- This part keeps a sliding plunger from turning in its round sleeve, and is its front guide.
- Sleeve: aluminium, nickel plated, bore 11.3 mm (H6 before plating), 10.6 mm deep from the front face. Nuts with an M14 x 1 thread (12.9 mm inside) must pass over whatever stands in front of that face.
- Plunger: hexagon shaft, 8.9 mm across flats and 10.1 mm across its blunt corners. Its rear end is 3.9 mm behind the sleeve's front face when out, and 9.9 mm when in.
- At the end of the stroke, the plunger's 13 mm hexagon block strikes this part's front, 0.6 mm in front of the sleeve's front face.
- A spring 8.5 mm across must go in through this part after it is fitted.
- Allowed turn: 2 degrees either way.
- Side load 28 N; about 2 million strokes a year; greased, oily surroundings.
- Yearly need: 5,000.

A hexagon shaft calls for a hexagon hole, and a short bush can be broached right through, which a stepped sleeve can't. I turn it from brass C360, broach it and nickel plate it.

The hole is 9 mm across flats. That leaves 0.05 mm a side, or about 1.2 degrees of turn either way before plating, and lets the 8.5 mm spring through. The corners are cut blunt at 10.25 mm, clear of the shaft's 10.1 mm, so only the flats guide. They also leave 0.5 mm of wall there.

The bush is 10.8 mm long. With the plunger out, about 3.6 mm of flats are engaged, and this grows as it moves in. The outside is 11.32 mm for a press fit. A flange 12.8 mm across and 0.6 mm thick seats on the sleeve and takes the block's blow, so the blow can't drive the bush deeper. The nuts still pass over it. A wider round mouth in front of the hexagon leads the shaft in.

CAD program (CadQuery, mm):

```python
"""Rotation stopper. z runs back from the flange's front; the sleeve's front face is at z = 0.6."""

import math
import cadquery as cq

hex_af = 9
stopper_flange_d, stopper_flange_t = 12.8, 0.6  # the nuts pass over it
stopper_mouth_d = 10.4
stopper_len, stopper_mouth_depth, stopper_corner_d = 10.8, 0.5, 10.25
stopper_press = 0.02  # plain, H6 on h6: 0.02 to 0.04 tight with the nickel
seat_d = 11.3
edge, lead = 0.2, 0.3


def tan(degrees):
    return math.tan(math.radians(degrees))


stopper_bore_d = hex_af - edge  # the broach's pilot
stopper_cone = (stopper_mouth_d - stopper_bore_d) / 2 * tan(30)

r, flange_r, bore_r = (seat_d + stopper_press) / 2, stopper_flange_d / 2, stopper_bore_d / 2
stopper = (
    cq.Workplane("XZ")
    .polyline([
        (stopper_mouth_d / 2 + edge, 0), (flange_r - edge, 0), (flange_r, edge), (flange_r, stopper_flange_t), (r, stopper_flange_t),
        (r, stopper_len - lead), (r - edge / 2, stopper_len), (bore_r + lead, stopper_len), (bore_r, stopper_len - lead),
        (bore_r, stopper_mouth_depth + stopper_cone), (stopper_mouth_d / 2, stopper_mouth_depth), (stopper_mouth_d / 2, edge),
    ])
    .close()
    .revolve(360, (0, 0, 0), (0, 1, 0))
)

# Hexagon with blunt corners
across_corners = 1 / math.cos(math.radians(30))  # per unit across flats
corners = (
    cq.Workplane("XY")
    .transformed(rotate=(0, 0, 30))
    .polygon(6, stopper_corner_d * across_corners)
    .extrude(stopper_len)
)
hexagon = (
    cq.Workplane("XY")
    .polygon(6, hex_af * across_corners)
    .extrude(stopper_len)
    .intersect(corners)
)

result = stopper.cut(hexagon)
```
